- One of two hangers that hold an upright vacuum pump by its top flange.
- Flange: 228.6 mm in diameter, 18 mm thick. The ear lies against its underside on two M16 bolts.
- Studs: two M10, level and 76 mm apart, on an upright plate that the user places to our drawing. The pump is lifted on and off them.
- Datum: a level line square to that plate, midway between the studs. It passes 14 mm beside the pump's axis; distances along it count from abreast of the axis.
- Bolt centres: 91.3 mm along and 41.1 mm to the axis's side; 83.7 mm along and 31.5 mm to the other side.
- Below the flange is a barrel of 57.15 mm radius.
- Load: at worst the whole pump, 278 N. Nuts on the studs hold it against tipping.
- Indoors, 200 a year.

The flange rests on the ear, so the weight does not hang on the bolts; they only hold the flange down against tipping. I laser-cut the ear from 5 mm S235 sheet and fold it once, with the foot pointing down.

- **Slots.** Two slots, 11 mm wide and 35 mm deep, open at the foot's lower edge. The pump drops over the M10 studs and lifts off again.
- **Foot.** Its outer face is 139 mm from the axis, so the upright plate stands 24.7 mm clear of the flange's rim.
- **Width 125 mm.** It takes in both bolts and both slots. With all 278 N on this ear, taken at the pump's axis, 139 mm from the plate, even the section left beside two 18 mm holes would see 38.6 N·m / (89 x 5²/6 mm³) = 104 MPa, against a yield of 235 MPa. The twist from tipping is to be tested.
- **Back edge.** It stops at 64 mm, clear of the barrel.
- **Fold.** Its inside radius is 6 mm, and it starts well beyond the bolt holes.

The part in CadQuery (millimetres):

```python
"""Wide ear, drawn upside down: z runs down from the flange's underside, x along the datum line to the plate, y to the axis's side."""

from math import cos, radians, sin
import cadquery as cq

INLET_ASA = (228.6, 190.5, 8, 19, 152)  # 4 inch ASA
BOLT_X, BOLT_Y = (INLET_ASA[1] / 2 * f(radians(180 / INLET_ASA[2])) for f in (cos, sin))
WIDE_ANGLE, WIDE_OFFSET = 96, 14  # the way the wide ear's foot faces, and its middle off the pump's axis
WIDE_SEAT = cq.Location((0, 0, 0), (0, 0, 1), WIDE_ANGLE) * cq.Location((0, -WIDE_OFFSET, 0))
WIDE_EAR = (125, 64, 139, 76, 11, [(WIDE_SEAT.inverse * cq.Location((side * BOLT_Y, BOLT_X, 0))).toTuple()[0] for side in (-1, 1)])
EAR_T, EAR_R, EAR_FOOT, EAR_SLOT, EAR_HOLE = 5, 6, 80, 35, 18


def ear(width, back, reach, pitch, slot, holes):
    part = (
        cq.Workplane("XZ")
        .moveTo(back, 0)
        .lineTo(reach - EAR_R - EAR_T, 0)
        .tangentArcPoint((reach, EAR_R + EAR_T), relative=False)
        .lineTo(reach, EAR_FOOT)
        .lineTo(reach - EAR_T, EAR_FOOT)
        .lineTo(reach - EAR_T, EAR_T + EAR_R)
        .tangentArcPoint((reach - EAR_T - EAR_R, EAR_T), relative=False)
        .lineTo(back, EAR_T)
        .close()
        .extrude(width / 2, both=True)
    )
    bolt_holes = cq.Workplane("XY").pushPoints(holes).circle(EAR_HOLE / 2).extrude(EAR_T)
    slots = (
        cq.Workplane("YZ", origin=(reach, 0, 0))
        .pushPoints([(-pitch / 2, EAR_FOOT), (pitch / 2, EAR_FOOT)])
        .slot2D(2 * EAR_SLOT, slot, 90)
        .extrude(-EAR_T)
    )
    return part.cut(bolt_holes).cut(slots)


result = ear(*WIDE_EAR)
```
